With the power off, a technician turns a lifter's screw by finger through a 35 mm wide window and reads the height to 0.05 mm. The dial for this sits on the screw's 4.98 mm tail, against a shoulder that serves as zero, 6 mm across with a 0.2 mm chamfer; a flat on the tail, 2 mm off the axis, is centred 5.5 mm behind it. Ahead of zero, a fixed bearing cap 28 mm across reaches to 3.1 mm and its screw heads to 0.6 mm, and a fixed face stands at 6 mm. The dial is read against a fixed line at the window's front edge, also 6 mm ahead of zero. A coupling hub starts 11 mm behind zero. The dial goes in through a 38.1 mm bore. One turn lifts 1.27 mm and takes up to 0.045 N m. It works in air; 150 a year.

Fifty ticks on the rim make each one 1.27 / 50 = 0.025 mm of lift, half the reading asked for. At 33 mm across, the dial passes the 38.1 mm bore and its ticks stand 2.1 mm apart, easy to tell apart by eye. The finger force is 0.045 N m / 16.5 mm = 2.7 N.

It is turned from 6061, anodised black and only then engraved 0.2 mm deep, so that the ticks show bright. Every fifth tick is 3.8 mm long, the others 2.5 mm.

A recess 30 mm across and 5.5 mm deep reaches over the bearing cap and its screws, so the rim gets its width without lengthening the screw. The front edge stays 0.5 mm off the fixed face. Behind the recess, 10 mm of bore guide the dial on the tail, and it ends 1 mm before the coupling. The chamfer at the bore's front is only 0.15 mm. It opens the bore to 5.3 mm, which leaves a seat 0.15 mm wide on the shoulder; the 0.3 mm of the other edges would open it to 5.6 mm, just where the shoulder's flat ends, and leave no seat. An M4 set screw, reached through the window, bears on the tail's flat.

CAD program (CadQuery, mm):

```python
"""Dial. z = 0 is its front edge, and +z runs toward the coupling; the shoulder that serves as zero in the brief is at z = 5.5."""

import cadquery as cq

EDGE = 0.3
TAIL_D = 5
DIAL_D, DIAL_L = 33, 15.5
DIAL_RECESS_D, DIAL_RECESS = 30, 5.5
DIAL_SEAT_EDGE = 0.15  # at the bore's front; leaves a seat on the shoulder, whose flat ends at 5.3 across
DIAL_SCREW = 4
DIAL_SCREW_AT = 11
TICKS, TICK_CUTTER, TICK_DEPTH, TICK_SHORT, TICK_LONG = 50, 1, 0.2, 2.5, 3.8  # 0.001 inch of lift a tick

DIAL_OUTSIDE = [
    (DIAL_D / 2 - EDGE, 0),
    (DIAL_D / 2, EDGE),
    (DIAL_D / 2, DIAL_L - EDGE),
    (DIAL_D / 2 - EDGE, DIAL_L),
]
DIAL_INSIDE = [
    (DIAL_RECESS_D / 2, 0),
    (DIAL_RECESS_D / 2, DIAL_RECESS),
    (TAIL_D / 2 + DIAL_SEAT_EDGE, DIAL_RECESS),
    (TAIL_D / 2, DIAL_RECESS + DIAL_SEAT_EDGE),
    (TAIL_D / 2, DIAL_L - EDGE),
    (TAIL_D / 2 + EDGE, DIAL_L),
]

dial = (
    cq.Workplane("XZ")
    .polyline(DIAL_OUTSIDE + DIAL_INSIDE[::-1])
    .close()
    .revolve(360, (0, 0), (0, 1))
)

tick_r = DIAL_D / 2 + TICK_CUTTER / 2 - TICK_DEPTH
for count, length in ((TICKS, TICK_SHORT), (TICKS // 5, TICK_LONG)):
    ticks = (
        cq.Workplane("XY")
        .polarArray(tick_r, 0, 360, count)
        .circle(TICK_CUTTER / 2)
        .extrude(length)
    )
    dial = dial.cut(ticks)

screw_hole = (
    cq.Workplane("YZ", origin=(0, 0, DIAL_SCREW_AT))
    .circle(DIAL_SCREW / 2)
    .extrude(-DIAL_D / 2)
)
dial = dial.cut(screw_hole)

result = dial
```
